Job: keep a rubber track from running off its drive wheel toward the robot's body, and support the inner part of the belt there.

Datum is the drive axis. The belt's inner face runs at 129 mm radius. Its centre lugs are 38 mm wide and 18 mm high, and your face toward them stands 22 mm from the track's middle. The disc is clamped between a hub flange of 116 mm diameter and a 12 mm spacer by four M10 bolts on a 90 mm circle. The hub's boss is 50 mm; with the bolts out, the disc must turn freely on it for towing. The flange's position will follow your thickness.

In a skid turn the lugs push sideways with up to 600 N near the rim. Expect mud and stones. 80 a year.

The disc guides and supports but drives nothing, so it is plain and round, 258 mm across to meet the belt's inner face. That makes it a single laser cut from sheet. The laser leaves the rim with square edges, which would cut into the belt and the roots of its lugs, so both are rounded to 0.5 mm after cutting. That leaves 3 mm of the rim's width flat under the belt.

The side push sets the thickness. Lugs touch at about 120 mm radius and the flange supports to 58, a lever of 62 mm, so 600 N gives 37,200 N mm. Spread over a strip about 120 mm wide, 4 mm sheet sees 37,200 / (120 × 4² / 6) = 116 MPa. 5052-H32 yields at about 190.

The 50.3 mm bore leaves 0.3 mm of play on the boss for towing, and the 11 mm bolt holes clear M10. Powder coat protects it from wet mud. Mask the bore, and both faces out to 125 mm diameter, where flange and spacer clamp: a coat of 0.08 mm would take 0.16 mm of the play, and would creep under the bolts' load and let them loosen. Bare 5052 stands wet mud well enough there. The drawing doesn't yet show the coat or its masking.

CAD program (CadQuery, mm):

```python
"""Guide disc."""

from math import pi
import cadquery as cq

CLEAR = {2: 2.4, 3: 3.4, 4: 4.5, 5: 5.5, 6: 6.6, 8: 9, 10: 11, 12: 12.5}
TRACK_PITCH = 45
CORD = 7
TEETH = 19
SPROCKET_R = TEETH * TRACK_PITCH / (2 * pi) - CORD
GUIDE_T = 4
RIM_FILLET = 0.5  # on both edges, which would otherwise cut the belt and its lugs
HUB_BOSS_D = 50
HUB_PLAY = 0.3
HUB_PCD = 90

result = (
    cq.Workplane("XY")
    .circle(SPROCKET_R)
    .extrude(GUIDE_T)
    .edges("%CIRCLE")
    .fillet(RIM_FILLET)
    .cut(cq.Workplane("XY").circle((HUB_BOSS_D + HUB_PLAY) / 2).extrude(GUIDE_T))
    .cut(
        cq.Workplane("XY")
        .polarArray(HUB_PCD / 2, 45, 360, 4)
        .circle(CLEAR[10] / 2)
        .extrude(GUIDE_T)
    )
)
```
